- Closes a box of microscope slides, carries its contents list inside, and bears the next box on top. 100,000 a year.
- Datum: the base's flat shoulder, outline 88 x 141 mm, on which this part rests.
- The base's lip rises 7 mm inside. It is 135.8 long and 83.0 wide near the corners, swelling to 84.2 over the middle 30 mm of its long sides. Its top tapers to 82.6 x 135.4.
- On that lip it must hold 2.1 N, yet let go below 15 N.
- Slides reach 12.3 mm up.
- The list, a card of 132 x 82 x 0.3 mm, lies above them. It stays put either way up and comes out by hand.
- The next box stands on four L-shaped corner feet: 72.6 x 125.6 overall, 2.2 wide, 1.5 high, legs 14.5. They bring 23 N and must not slide off.
- Labels of 65 x 22 and 20 x 20 mm go on top.
- Tools open in one line only.

Springy walls, a close fit and small snap features point to injection-moulded ABS. The walls are 2.3 mm thick and 83.4 mm apart at the rim, so the swollen lip bows each long wall by 0.4 mm while the corners stay free.

The ceiling is 13.5 mm up. Two rails beside it, 82.1 mm apart, locate the card, and three beads on each overlap its edge by 0.2 mm. The card then hangs 0.5 mm clear of the slides before it sags. The beads stand 0.25 mm proud with sloping faces, so they strip off the core and need no slide in the tool.

Four L-shaped ridges surround the feet above with about 0.3 mm of play a side. An even quarter of the load, 5.75 N at 6.4 mm from the wall, stresses the 2 mm top to about 4 MPa. A frame 0.4 mm high, split by a cross line, marks both label fields and stays below the box above.

The part in CadQuery (millimetres):

```python
"""Lid."""

import cadquery as cq

LENGTH = 141
WIDTH = 88
CORNER_R = 3
EDGE_R = 1
ROOT_R = 0.3
DRAFT = 1
FINE_DRAFT = 0.5  # inside, and where the lid fits
LID_H, LID_WALL, LID_ROOM_R, LID_RIM_R = 15.5, 2.3, 0.8, 0.4
LID_TOP = 2
CEILING = LID_H - LID_TOP
LABEL_L, LABEL_W, LABEL_R, LABEL_SPLIT = 101, 29, 8, -25
BEAD_W, BEAD_H, BEAD_DRAFT = 1.2, 0.4, 30
RIDGE_INSET, RIDGE_W, RIDGE_H, RIDGE_LEG, RIDGE_R, RIDGE_TOP_R, RIDGE_DRAFT = 5.3, 2.2, 1.5, 14.5, 5, 0.8, 5
CARD_W = 82
CARD_PLAY, RAIL_FACE, RAIL_H = 0.05, 1.5, 3.2
CATCHES, CATCH_PITCH, CATCH_L, CATCH = 3, 45, 10, 0.25  # short and low, so that they strip off the core
SEAT_H, CATCH_H = 0.6, 1  # from the ceiling to a bead's foot and crest


def rounded_rect(width, length, radius):
    """A centred rectangle with rounded corners."""
    return cq.Sketch().rect(width, length).vertices().fillet(radius)


def corner_ridges(inset):
    """Four L-shaped ridges on z = 0, set in from the outline of the box."""
    x, y = WIDTH / 2 - inset, LENGTH / 2 - inset
    radius = RIDGE_R + RIDGE_INSET - inset
    ridge = (
        cq.Workplane("XY")
        .moveTo(x, y - RIDGE_LEG)
        .lineTo(x, y - radius)
        .tangentArcPoint((x - radius, y), relative=False)
        .lineTo(x - RIDGE_LEG, y)
        .lineTo(x - RIDGE_LEG, y - RIDGE_W)
        .lineTo(x - radius, y - RIDGE_W)
        .tangentArcPoint((x - RIDGE_W, y - radius), relative=False)
        .lineTo(x - RIDGE_W, y - RIDGE_LEG)
        .close()
        .extrude(RIDGE_H, taper=RIDGE_DRAFT)
        .faces(">Z")
        .edges()
        .fillet(RIDGE_TOP_R)
    )
    return ridge.mirror("YZ", union=True).mirror("XZ", union=True)


def card_rail():
    """The right-hand rail, under z = 0: ramped to lead the card in, with the beads that its edge snaps behind."""
    seat, wall = CARD_W / 2 + CARD_PLAY, WIDTH / 2 - LID_WALL
    bead = (
        cq.Workplane("XZ")
        .polyline([(seat, -SEAT_H), (seat - CATCH, -CATCH_H), (seat - CATCH, -RAIL_FACE), (wall, -RAIL_H)])
        .close()
        .extrude(CATCH_L / 2, both=True)
    )
    rail = (
        cq.Workplane("XZ")
        .polyline([(seat - CATCH, 0), (seat, -CATCH), (seat, -RAIL_FACE), (wall, -RAIL_H), (wall, 0)])
        .close()
        .extrude(LENGTH / 2 - LID_WALL, both=True)
    )
    for i in range(CATCHES):
        rail = rail.union(bead.translate((0, (i - (CATCHES - 1) / 2) * CATCH_PITCH, 0)))
    return rail


ridges, rail = corner_ridges(RIDGE_INSET), card_rail()

# Tray
lid = (
    cq.Workplane("XY")
    .placeSketch(rounded_rect(WIDTH, LENGTH, CORNER_R))
    .extrude(LID_H, taper=DRAFT)
    .faces(">Z")
    .edges()
    .fillet(EDGE_R)
)
room = (
    cq.Workplane("XY")
    .placeSketch(rounded_rect(WIDTH - 2 * LID_WALL, LENGTH - 2 * LID_WALL, LID_ROOM_R))
    .extrude(CEILING, taper=FINE_DRAFT)
    .faces(">Z")
    .edges()
    .fillet(ROOT_R)
)
lid = lid.cut(room)
rim = lid.faces("<Z").val().innerWires()[0]
lid = lid.newObject(rim.Edges()).fillet(LID_RIM_R)

# Rails that hold the card
lid = lid.union(rail.mirror("YZ", union=True).translate((0, 0, CEILING)))

# Stacking ridges
lid = lid.union(ridges.translate((0, 0, LID_H)))

# Raised frame of the label panel, with its cross line
top = cq.Workplane("XY", origin=(0, 0, LID_H))
panel = top.placeSketch(rounded_rect(LABEL_W - 2 * BEAD_W, LABEL_L - 2 * BEAD_W, LABEL_R - BEAD_W)).extrude(
    BEAD_H, taper=-BEAD_DRAFT
)
cross_line = top.center(0, LABEL_SPLIT).rect(LABEL_W - BEAD_W, BEAD_W).extrude(BEAD_H, taper=BEAD_DRAFT)
frame = (
    cq.Workplane("XY", origin=(0, 0, LID_H))
    .placeSketch(rounded_rect(LABEL_W, LABEL_L, LABEL_R))
    .extrude(BEAD_H, taper=BEAD_DRAFT)
    .cut(panel)
    .union(cross_line)
)

result = lid.union(frame)
```
